- A servo joint hangs from its bracket by this piece, which also closes the electronics and takes their heat.
- Datum: z = 0 at the seat on the housing, +z toward the bracket; y = 0 on the axis.
- Housing: ring 49 outside, 46 bore; M2 tapped holes at x = ±21.5.
- Bracket: flat, four M2.5 screws on a 20 mm square, projecting 5.
- Circuit board: top at z = −0.4, 1.2 thick, with four 3.2 holes that let the bracket's screws through. On it stand:
  - a switch, 5.4 × 6.7, at (0, 8.4), top at z = 1.9, to be set from outside;
  - a motor connector, 5.6 × 11, at (9.5, 0), top at 1.4;
  - six transistors over 11.5 × 7.9 at (−0.6, −7.6), top at 0.5, under a soft heat pad 2.0 thick that wants a fifth of squeeze;
  - a socket 4.6 wide at y = −18.3 to −15.6, top at 1.35;
  - three screw heads, 3.8 across, at radius 19 and 90°, 205° and 335°, top at 0.9.
- Cable plugs need an opening 16 wide beyond y = −19.
- Room: 4 mm behind the seat.
- Load: 153 N sideways at z = −30. Indoors; 2,000 a year.

The piece carries the whole joint and spreads heat, so it is aluminium 6061-T6: a disc turned from bar, then milled and anodised dark grey. It is 3 mm thick.

Inside, a 1.8 mm deep pocket clears the board's parts and leaves a 1.2 mm floor. Full-thickness ribs, 5.2 mm wide, run from the rim to the four M2.5 holes, so the threads use nearly the whole 3 mm and the load has a direct way to the rim.

Nests 0.3 mm deeper lie over the switch, the motor connector and the heat pad. Over the transistors this leaves 2.1 − 0.5 = 1.6 mm, which squeezes the 2 mm pad by a fifth. The pad's nest also keeps it in place.

A spigot of 45.92 mm centres the cover in the housing. It is cut into three arcs, leaving gaps at the screw lugs and the plugs. The M2 heads sink into 1.4 mm recesses, so the bracket lies flat. A 5.8 × 7.1 mm window gives access to the switch.

The part in FreeCAD (millimetres):

```python
"""Rear cover. z = 0 is its seat on the base."""

import math

import FreeCAD as App
import Part
from FreeCAD import Vector

OUTER_D = 49.0
COVER_T = 3.0
END_CHAMFER = 0.5
EDGE_BREAK = 0.1
LEAD_IN = 0.3
NOTCH_W = 16.0
NOTCH_Y = -19.0
NOTCH_R = 1.6
NOTCH_CHAMFER = 0.4
HORN_Y = -22.6  # from here the notch flares, which blunts its edges at the rim
WINDOW_W, WINDOW_H, WINDOW_R = 5.8, 7.1, 0.8
WINDOW_Y = 8.4
MOUNT_SQUARE = 20.0
MOUNT_D = 2.5
MOUNT_SINK_D = 3.0
COVER_SCREW_SPAN = 43.0
SCREW_RECESS_D, SCREW_RECESS, RECESS_CHAMFER = 4.1, 1.4, 0.15
SCREW_CLEAR_D = 2.2
POCKET_R = 2.2  # corners of all milled pockets
BASE_BORE = 46.0
JAMB_Y = -17.4
COVER_FLOOR = 1.2
COVER_BORE, SPIGOT_BORE = 43.6, 44.0
SPIGOT_H, SPIGOT_PLAY = 1.3, 0.08
SPIGOT_GAP_W, SPIGOT_END_Y = 12.0, -14.0
COVER_RIB_W, COVER_BOSS_W = 5.2, 6.0
UART_LANE_W = 9.0
PART_PLAY = 1.0  # round the tall parts, where the cover is relieved for them
SWITCH_W = 5.4
SWITCH_L = 6.7
MOTOR_SOCKET = (11.0, 5.6, 1.8)  # Hirose DF65, 5 ways, mated from above
MOTOR_MOUTH_X = 12.3
BRIDGE_X = -0.6
HIGH_SIDE_Y, LOW_SIDE_Y = -5.3, -9.9
PAD_W = 11.5
PAD_L = 8.0
NEST_DEPTH, PAD_PLAY = 0.3, 0.15  # the cover squeezes the pad by a fifth
OUTER_R = OUTER_D / 2
COVER_ROOM = COVER_T - COVER_FLOOR
PAD_PLACE = (BRIDGE_X, (HIGH_SIDE_Y + LOW_SIDE_Y) / 2)
MOUNT_HOLES = [(x * MOUNT_SQUARE / 2, y * MOUNT_SQUARE / 2) for x, y in ((1, 1), (-1, 1), (-1, -1), (1, -1))]
COVER_SCREWS = [(side * COVER_SCREW_SPAN / 2, 0) for side in (1, -1)]
COVER_SECTION = [
    (0, -SPIGOT_H),
    ((BASE_BORE - SPIGOT_PLAY) / 2, -SPIGOT_H, LEAD_IN),
    ((BASE_BORE - SPIGOT_PLAY) / 2, 0),
    (OUTER_R, 0, EDGE_BREAK),
    (OUTER_R, COVER_T, END_CHAMFER),
    (0, COVER_T),
]


def chamfered(section):
    """The points of a half section, with two in the place of each chamfered corner."""
    points = []
    for k, (r, z, *size) in enumerate(section):
        corner = Vector(r, 0, z)
        if not size:
            points.append(corner)
            continue
        for neighbour in (section[k - 1], section[(k + 1) % len(section)]):
            way = Vector(neighbour[0] - r, 0, neighbour[1] - z).normalize() * size[0]
            points.append(corner + way)
    return points


def half_section(section):
    points = chamfered(section)
    return Part.Face(Part.makePolygon(points + [points[0]]))


def rounded_rectangle(x, y, width, length, radius):
    """A wire around the centre (x, y)."""
    a, b = width / 2 - radius, length / 2 - radius
    arcs = []
    for k, (i, j) in enumerate(((1, 1), (-1, 1), (-1, -1), (1, -1))):
        circle = Part.Circle(Vector(x + i * a, y + j * b, 0), Vector(0, 0, 1), radius)
        arcs.append(Part.Arc(circle, k * math.pi / 2, (k + 1) * math.pi / 2))
    edges = []
    for k, arc in enumerate(arcs):
        edges.append(arc.toShape())
        edges.append(Part.LineSegment(arc.EndPoint, arcs[(k + 1) % 4].StartPoint).toShape())
    return Part.Wire(edges)


def prism(wire, height):
    return Part.Face(wire).extrude(Vector(0, 0, height))


def lugs(places, width):
    """Round-nosed lugs that reach from outside the rim in to the given places."""
    noses = []
    for x, y in places:
        place = Vector(x, y, 0)
        out = Vector(x, y, 0).normalize()
        side = Vector(-out.y, out.x, 0) * (width / 2)
        far = out * (OUTER_D / 1.5)
        nose = Part.Arc(place + side, place - out * (width / 2), place - side).toShape()
        sides = Part.makePolygon([place - side, far - side, far + side, place + side])
        noses.append(Part.Face(Part.Wire([nose] + sides.Edges)))
    return noses


def notch_outline(grow=0.0):
    return rounded_rectangle(0, NOTCH_Y + grow - NOTCH_W / 2, NOTCH_W + 2 * grow, NOTCH_W, NOTCH_R + grow)


def flare_outline():
    near, far = NOTCH_W / 2, NOTCH_W / 2 + COVER_T
    return Part.makePolygon([
        Vector(-near, HORN_Y, 0),
        Vector(-far, HORN_Y - COVER_T, 0),
        Vector(far, HORN_Y - COVER_T, 0),
        Vector(near, HORN_Y, 0),
        Vector(-near, HORN_Y, 0),
    ])


def window_outline(grow=0.0):
    return rounded_rectangle(0, WINDOW_Y, WINDOW_W + 2 * grow, WINDOW_H + 2 * grow, WINDOW_R + grow)


def nest_outline(place, width, length, play):
    return rounded_rectangle(place[0], place[1], width + 2 * play, length + 2 * play, POCKET_R)


def cover_nest_outlines():
    """For the thermal pad, over the address switch and over the motor socket."""
    width, depth, _ = MOTOR_SOCKET
    return [
        nest_outline(PAD_PLACE, PAD_W, PAD_L, PAD_PLAY),
        nest_outline((0, WINDOW_Y), SWITCH_W, SWITCH_L, PART_PLAY),
        nest_outline((MOTOR_MOUTH_X - depth / 2, 0), depth, width, PART_PLAY),
    ]


def room_outline(diameter, solid):
    """A round room with a flat side toward the notch, less the solid shapes; drawn in and out again, it has the cutter's corners."""
    room = Part.Face(Part.Wire(Part.makeCircle(diameter / 2)))
    beyond = Part.makePlane(OUTER_D, OUTER_D, Vector(-OUTER_R, JAMB_Y - OUTER_D, 0))
    room = room.cut([beyond] + solid).Faces[0]
    return room.makeOffset2D(-POCKET_R).makeOffset2D(POCKET_R)


def cover_room_outline():
    return room_outline(COVER_BORE, lugs(MOUNT_HOLES, COVER_RIB_W) + lugs(COVER_SCREWS, COVER_BOSS_W))


def lane(width, height):
    """Opens a room toward the rim for a socket."""
    return Part.makeBox(width, NOTCH_W, height, Vector(-width / 2, JAMB_Y + POCKET_R - NOTCH_W, 0))


cover = half_section(COVER_SECTION).revolve(Vector(0, 0, 0), Vector(0, 0, 1), 360)

# the spigot is left as three arcs
cover = cover.cut([
    Part.makeCylinder(SPIGOT_BORE / 2, SPIGOT_H, Vector(0, 0, -SPIGOT_H)),
    Part.makeBox(OUTER_D, SPIGOT_GAP_W, SPIGOT_H, Vector(-OUTER_R, -SPIGOT_GAP_W / 2, -SPIGOT_H)),
    Part.makeBox(OUTER_D, OUTER_D, SPIGOT_H, Vector(-OUTER_R, SPIGOT_END_Y - OUTER_D, -SPIGOT_H)),
])

cover = cover.cut(cover_room_outline().extrude(Vector(0, 0, COVER_ROOM)))
cover = cover.cut(lane(UART_LANE_W, COVER_ROOM))
for nest in cover_nest_outlines():
    cover = cover.cut(prism(nest, COVER_ROOM + NEST_DEPTH))

for outline, size in ((notch_outline, NOTCH_CHAMFER), (window_outline, EDGE_BREAK)):
    cover = cover.cut(prism(outline(), COVER_T))
    lower = outline().translated(Vector(0, 0, COVER_T - size))
    upper = outline(size).translated(Vector(0, 0, COVER_T))
    cover = cover.cut(Part.makeLoft([lower, upper], True, True))
cover = cover.cut(prism(flare_outline(), COVER_T))

for x, y in MOUNT_HOLES:
    sink = (MOUNT_SINK_D - MOUNT_D) / 2
    cover = cover.cut(Part.makeCylinder(MOUNT_D / 2, COVER_T, Vector(x, y, 0)))
    cover = cover.cut(Part.makeCone(MOUNT_D / 2, MOUNT_SINK_D / 2, sink, Vector(x, y, COVER_T - sink)))
for x, y in COVER_SCREWS:
    recess_r = SCREW_RECESS_D / 2
    cover = cover.cut(Part.makeCylinder(SCREW_CLEAR_D / 2, COVER_T, Vector(x, y, 0)))
    cover = cover.cut(Part.makeCylinder(recess_r, SCREW_RECESS, Vector(x, y, COVER_T - SCREW_RECESS)))
    cover = cover.cut(Part.makeCone(recess_r, recess_r + RECESS_CHAMFER, RECESS_CHAMFER, Vector(x, y, COVER_T - RECESS_CHAMFER)))

result = cover.removeSplitter()
Part.show(result)
```
